- Makes a palm-sized flying toy look like a single-seat racing car, with cockpit, headrest and side pods, and covers its electronics. It carries no flight loads, only handling and crashes.
- Datum: centre of the four rotors; x left, v rearward, w up the rotor axes. It is lowered on along w.
- Four duct rims, 37.5 mm in diameter, stand at x ±22.6, v ±39.0, w ±12.7 (front higher) and must stay uncovered.
- Two posts, 3 mm in diameter, end at (0, −47.0, 15.2) and (0, 38.2, −9.5). Each takes a 1.4 mm screw with a 4.2 mm flange.
- Circuit board: x ±17, v ±16, up to w 0.2. Antenna wire: x −19.5, v −10 to 9, w −8.
- The floor lies 22 mm below the datum and slopes 18° down rearward in these axes. The toy may stand 40 mm high.
- Every gram shortens the flight.
- Yearly need: 200,000.

Low mass decides this part. PET sheet of 0.4 mm, vacuum-formed, ends at about 0.32 mm, roughly half the weight of a 0.8 mm moulded ABS wall. A hollow tool forms the outer face, so the spine, cockpit rim and scoops come out crisp.

The body must leave the tool along w. The scoops in the spine therefore have 12° of draft, the scallops in the headrest 10°, and the screw seats 6°. The scoops' 12° counts from square to their floors, which leans 13 to 15° from w, so along w their flanks keep only 4 to 6°. The flat at each scoop's point, 0.3 mm wide, is undercut by up to 3°; over its depth of 0.45 mm that is under 0.03 mm, and the thin sheet springs over it. The seats are flats of 4.4 and 4.7 mm, just wider than the screw flange, with 2 mm holes that leave play round the 1.4 mm screw.

The trim line is cut back in arcs 0.3 mm clear of the duct rims, so the rotors stay open and the shell drops between them. It leaves a body about 100 mm long and 50 mm wide. The headrest tops out at 34.5 mm above the floor. Deep corners can thin to 0.13 mm and will dent first.

CAD program (build123d, mm):

```python
"""Shell."""

import functools
import math
from bisect import bisect
from itertools import accumulate
from build123d import *

LEAN = 18  # the rotors lean forward, and so push the craft along the floor
ROTOR_X = 22.6
WHEELBASE = 82
LIP_Z = 22  # duct centres above the floor
COS, SIN = math.cos(math.radians(LEAN)), math.sin(math.radians(LEAN))
ROTOR_V = WHEELBASE / 2 * COS
HOVER = Location((0, 0, LIP_Z), (LEAN, 0, 0))
LIP_R = 18.75
WEB_OFFSET = 8
SEATS = [(-ROTOR_V - WEB_OFFSET, 15.55, 4.4), (38.2, -9.1, 4.7)]  # shell screws at nose and tail: v, w, seat diameter
SEAT_WALL = 0.37  # what forming leaves of the sheet there
SHELL_WALL = 0.32  # forming leaves 0.13 to 0.4 mm of the sheet; the wall is drawn at the mean
SPINE = [(-58, 2.6, 15.6), (-56.2, 2.6, 15.8), (-55.3, 2.5, 19), (-54.3, 2.5, 19.9), (-49.5, 2.5, 21.9), (-43, 2.5, 24.1), (-35.5, 3, 25.8), (-29.5, 3.7, 26.8), (-23, 5, 27.7),
         (-14, 6.4, 28.3), (-4, 7.5, 28.7), (5, 6.5, 28.7), (13, 4.7, 28.3), (20, 2.8, 27.6), (28, 2.3, 26.3), (37, 2.1, 24.5), (40, 2, 23.8), (42.5, 2, 21.9), (46, 2, 21.7)]
LEDGE = [(-58, 3.5, 15.3), (-56.2, 3.5, 15.4), (-55.3, 3.3, 17.7), (-54.3, 3.3, 18.8), (-49.5, 3.3, 20.9), (-43, 3.4, 23.1), (-35, 4.3, 24.9), (-29, 5.4, 25.9), (-22.5, 6.8, 26.8),
         (-14.5, 8.6, 27.3), (-4, 10.1, 27.6), (6, 8.7, 27.6), (16, 5.7, 27), (24, 3.7, 26), (35, 3.1, 24), (40, 2.9, 22.9), (42.5, 2.9, 21.6), (46, 2.9, 21.4)]
FOOT = [(-58, 4.3, 15.2), (-55.3, 4.1, 15.3), (-54.1, 3.9, 16.7), (-48, 3.8, 18.9), (-42, 4, 21.3), (-35, 4.9, 22.7), (-29, 6, 23.2), (-20, 8, 23.4), (-12.5, 9.9, 23.3),
        (-1, 11.6, 23), (12, 10.2, 22), (23, 6.8, 21), (32, 4.6, 20.5), (40, 3.7, 21.1), (46, 3.7, 21.2)]
CREASE = [(-58, 10.2, 15.2), (-55.3, 9.7, 15.3), (-54.1, 8.8, 17.4), (-50, 5.7, 19), (-46, 4.8, 19.9), (-42, 4.9, 21), (-35, 5.8, 22.4), (-28.5, 7.1, 23), (-19.5, 9.9, 23.6), (-13.5, 13.1, 23.8),
          (-8.5, 17, 23.6), (-3, 18.8, 23.2), (6, 18.2, 21.6), (15, 17, 19.2), (22, 14.5, 17.5), (28, 10, 17.9), (34, 6.2, 19.7), (40, 4.8, 20.9), (46, 4.8, 21)]
SHOULDER = [(-58, 11.8, 15.1), (-55.3, 11.3, 15.2), (-54.1, 10.4, 16.2), (-50, 7.3, 17.7), (-46, 6, 19), (-42, 6, 20), (-35, 6.9, 20.8), (-28, 8.5, 20), (-22, 10.7, 18.4), (-15, 14.7, 17.8),
            (-10, 19.1, 17.8), (-6.5, 22.4, 17.9), (-1.5, 23.9, 18.2), (6, 23.2, 17.8), (12.5, 21, 17.4), (17, 19.4, 17), (22, 17.2, 16.4), (28, 12.5, 16.8), (34, 8, 18.5), (40, 6.2, 20), (46, 6.2, 20.2)]
SKIRT = [(-58, 13, 15), (-55.3, 12.7, 15), (-50, 8.5, 15), (-45, 7.2, 15), (-35, 7.9, 14.5), (-28, 9.4, 12), (-22, 11.3, 9.5), (-15.5, 14.8, 8.5), (-11, 18.8, 8.5), (-7, 22.7, 8.5), (-2, 24.3, 8.5),
         (6, 24.2, 10), (12.5, 22.2, 12.8), (17, 20.5, 15), (22, 18.4, 15.4), (28, 14, 15.6), (34, 9.5, 17), (40, 7.6, 18.5), (46, 7.6, 18.8)]
KEEL = [(-23.6, 0, 0), (-22.3, 0, 1.7), (-20.9, 0, 1.7), (-17.4, 0, -1.7), (-12, 0, -2), (-7, 0, -3.1), (-4.4, 0, -2.4), (-2.9, 0, 0.8), (-1.7, 0, 5.8), (1, 0, 5.6), (9.8, 0, 3.9), (15, 0, 0.7), (19, 0, 0)]
TUB = [(-23.6, 0.8, 0), (-22.2, 0.9, 1.7), (-20.8, 1.1, 1.7), (-17.3, 1.4, -1.6), (-12, 2.3, -1.8), (-7.6, 2.7, -2.1), (-5.2, 2.4, -1.2), (-3.4, 1.9, 1.4), (-1.9, 1.4, 5.7), (1, 1, 5.5), (9.8, 0.7, 3.8),
       (15, 0.6, 0.7), (19, 0.6, 0)]
RIM = [(-23.4, 1.7, 0), (-21.9, 1.8, 1.7), (-19, 2.4, 1.7), (-8, 4.1, 1.7), (-5.8, 3.9, 1.9), (-4, 3.2, 3.7), (-2.3, 2.4, 5.5), (1, 2.1, 5.4), (9.8, 1.4, 3.7), (15, 1.2, 0.7), (19, 1.1, 0)]
COWL = [(-22.8, 2.7, 0), (-21, 3.2, 1.6), (-18, 3.9, 1.7), (-7.5, 5.7, 1.7), (-5.6, 5.7, 1.9), (-2.2, 3.8, 5.1), (1, 3.4, 4.9), (9.8, 2.3, 3.5), (15, 1.9, 0.6), (19, 1.7, 0)]
COWL_FOOT = [(-23, 3.5, 0), (-18, 4.5, 0), (-5.5, 6.5, 0), (-2, 6.2, 0), (5, 4.9, 0), (12, 3.5, 0), (19, 2.3, 0)]
BLENDS = [0.7, 0.5, 0.6, 0.3, 0.4, 0.3, 0.6, 0.7, 0.8, 2.5, 0.5]  # at each line, from the tub outward
SECTIONS, APRON_X, APRON_Z, BODY_FOOT_Z = 130, 32, 7.5, 3  # the body runs out into an apron, which is trimmed off
CHEVRONS = [(-26.1, -27.6, -32, 3.3), (-32.8, -34.1, -37.8, 2.3), (-39.1, -40, -42, 1.4)]  # y of the barbs, notch and point; half width
CHEVRON_DEPTH, CHEVRON_DRAFT, CHEVRON_BARB = (1, 0.45), 12, 0.5  # depth at the barbs and at the point
LOUVRES = [(5.4, -1), (4.9, 2.2), (4.4, 5.4)]  # x, y of the scallops in the headrest's flanks
LOUVRE_R, LOUVRE_Z, LOUVRE_DRAFT = 0.8, 30.3, 10
SEAT_DRAFT, SEAT_H, SHELL_HOLE = 6, 4.5, 2
TRIM = [(2.9, -55.7, 0.8), (4, -54.9, 3.2), (9.4, -54.7, 1), (11.6, -52.4, 0.5), (11.6, -25.6, 0.5), (15.8, -19.6, 20), (23.7, -11.5, 2), (25, -4, 12), (24.7, 2.4, 12), (22.7, 9.6, 8), (21.3, 13.6, 1),
        (17, 24, 0.5), (7, 36, 0.5), (2.2, 41.6, 2.5)]  # x, v, corner radius
TRIM_PLAY = 0.3  # round the duct lips
UP = (Align.CENTER, Align.CENTER, Align.MIN)
DOWN = (Align.CENTER, Align.CENTER, Align.MAX)


def hover(y, z):
    """(v, w) of a point that is given from the floor."""
    return y * COS + (z - LIP_Z) * SIN, (z - LIP_Z) * COS - y * SIN


def both_sides(half):
    return [*half, *[(-x, *rest) for x, *rest in half[::-1]]]


def on_line(line, y):
    """A line's half width and height at y. It passes through its rows and never overshoots them."""
    y = min(max(y, line[0][0]), line[-1][0])
    k = min(bisect([row[0] for row in line], y), len(line) - 1) - 1
    step = line[k + 1][0] - line[k][0]
    t = (y - line[k][0]) / step

    def slope(row, i):
        p, q = [(line[j + 1][i] - line[j][i]) / (line[j + 1][0] - line[j][0]) if 0 <= j < len(line) - 1 else 0 for j in (row - 1, row)]
        return 2 * p * q / (p + q) * step if p * q > 0 else 0

    return [(1 - t) ** 2 * ((1 + 2 * t) * line[k][i] + t * slope(k, i)) + t * t * ((3 - 2 * t) * line[k + 1][i] + (t - 1) * slope(k + 1, i)) for i in (1, 2)]


def shell_corners(y):
    """Half a section, from the middle out: cockpit, spine, step, ledge, side pod, skirt, apron."""
    spine, ledge, *pod = [on_line(line, y) for line in (SPINE, LEDGE, FOOT, CREASE, SHOULDER, SKIRT)]
    cockpit = [on_line(line, y) for line in (KEEL, TUB, RIM, COWL, COWL_FOOT)]
    cockpit = [(min(x, spine[0] - margin), spine[1] + rise) for (x, rise), margin in zip(cockpit, (0, 1.3, 1.05, 0.8, 0.55))]  # its lines run out inside the spine
    step = (spine[0] + 0.35 * (ledge[0] - spine[0]), spine[1] + 0.8 * (ledge[1] - spine[1]))
    return [Vector(x, y, z) for x, z in (*cockpit, spine, step, ledge, *pod, (APRON_X, APRON_Z))]


def shell_section(y, inset):
    """The section at y, set in square to the skin, with each corner blended."""
    corners = shell_corners(y)
    along = [b - a for a, b in zip(shell_corners(y - 0.2), shell_corners(y + 0.2))]
    strips = [b - a for a, b in zip(corners, corners[1:])]
    normals = [(a.cross(way).normalized(), b.cross(way).normalized()) for a, b, way in zip([Vector(1, 0, 0), *strips], [Vector(1, 0, 0), *strips[1:], strips[-1]], along)]
    shifts = [(a + b) * (inset / max(1 + a.dot(b), 1)) for a, b in normals]
    corners = [p - Vector(s.X, s.Y * (SPINE[0][0] < y < SPINE[-1][0]), s.Z) for p, s in zip(corners, shifts)]
    half = []
    for before, corner, after, blend in zip(corners, corners[1:], corners[2:], BLENDS):
        start, end = [corner + (other - corner) * min(blend / (other - corner).length, 0.33) for other in (before, after)]
        half += [start, corner, end]
    half += [half[-1] + (corners[-1] - half[-1]) * (k / 8) ** 2 for k in range(1, 9)]  # across the apron in growing steps
    poles = [*[Vector(-p.X, p.Y, p.Z) for p in half[::-1]], corners[0], *half]
    skin = Edge.make_bspline(poles, [0, 0, 0, *range(len(poles) - 2), *[len(poles) - 3] * 3], 3)
    foot = [poles[-1], *[Vector(p.X, p.Y, BODY_FOOT_Z - inset) for p in (poles[-1], poles[0])], poles[0]]
    return Wire([skin, *[Edge.make_line(a, b) for a, b in zip(foot, foot[1:])]])


@functools.cache
def shell_stations():
    """Where the sections stand: closer together where the body is steep."""
    ys = [SPINE[0][0] + (SPINE[-1][0] - SPINE[0][0]) * k / 2000 for k in range(2001)]
    rows = [shell_corners(y) for y in ys]
    run = [0, *accumulate(max((q - p).length for p, q in zip(a, b)) for a, b in zip(rows, rows[1:]))]
    return [ys[bisect(run, run[-1] * k / (SECTIONS - 1)) - 1] for k in range(SECTIONS - 1)] + ys[-1:]


def chevron(barb_y, notch_y, point_y, half_width, inset):
    """A V-shaped scoop in the spine, deepest at its barbs."""
    barb, point = [Vector(0, y, on_line(SPINE, y)[1] - depth - inset) for y, depth in zip((barb_y, point_y), CHEVRON_DEPTH)]
    floor = Plane(point, x_dir=(1, 0, 0), z_dir=Vector(1, 0, 0).cross(barb - point))
    length, notch = barb_y - point_y, notch_y - point_y
    with BuildPart() as scoop:
        with BuildSketch(floor) as plan:
            Polygon(*both_sides([(CHEVRON_BARB / 3, 0), (half_width, length - CHEVRON_BARB), (half_width - CHEVRON_BARB / 2, length), (CHEVRON_BARB, notch)]), align=None)
            if inset:
                offset(amount=inset, kind=Kind.INTERSECTION)
        extrude(plan.sketch, amount=1.6, taper=-CHEVRON_DRAFT)
    return scoop.part


@functools.cache
def shell_body(inset):
    """The car's body as one solid, this far inside the shell's outer face."""
    spread, flare = SEAT_H * math.tan(math.radians(SEAT_DRAFT)), SEAT_H * math.tan(math.radians(LOUVRE_DRAFT))
    with BuildPart() as body:
        add(Solid.make_loft([HOVER.inverse() * shell_section(y, inset) for y in shell_stations()]))
        add([HOVER.inverse() * chevron(*row, inset) for row in CHEVRONS], mode=Mode.SUBTRACT)
        with Locations(*[Pos(x, *hover(y, LOUVRE_Z)) * Pos(0, 0, -inset) for x, y in both_sides(LOUVRES)]):
            Cone(LOUVRE_R + inset, LOUVRE_R + inset + flare, SEAT_H, align=UP, mode=Mode.SUBTRACT)
        for v, w, d in SEATS:
            with Locations((0, v, w - SEAT_WALL if inset else w)):
                Cone(d / 2 - inset + spread, d / 2 - inset, SEAT_H, align=DOWN)
    return body.part


def shell_outline():
    """The trim line, seen along the rotor axes."""
    corners = both_sides(TRIM)
    with BuildSketch() as outline:
        Polygon(*[(x, v) for x, v, _ in corners], align=None)
        for x, v, radius in corners:
            fillet(outline.vertices().sort_by_distance((x, v, 0))[0], radius)
        with GridLocations(2 * ROTOR_X, 2 * ROTOR_V, 2, 2):
            Circle(LIP_R + TRIM_PLAY, mode=Mode.SUBTRACT)
    return outline.sketch


@functools.cache
def make_shell():
    with BuildPart() as shell:
        add(shell_body(0))
        extrude(shell_outline(), amount=30, both=True, mode=Mode.INTERSECT)
        add(shell_body(SHELL_WALL), mode=Mode.SUBTRACT)
        with Locations(*[(0, v, w) for v, w, _ in SEATS]):
            Hole(SHELL_HOLE / 2, 1)
    return shell.part


result = make_shell()
```
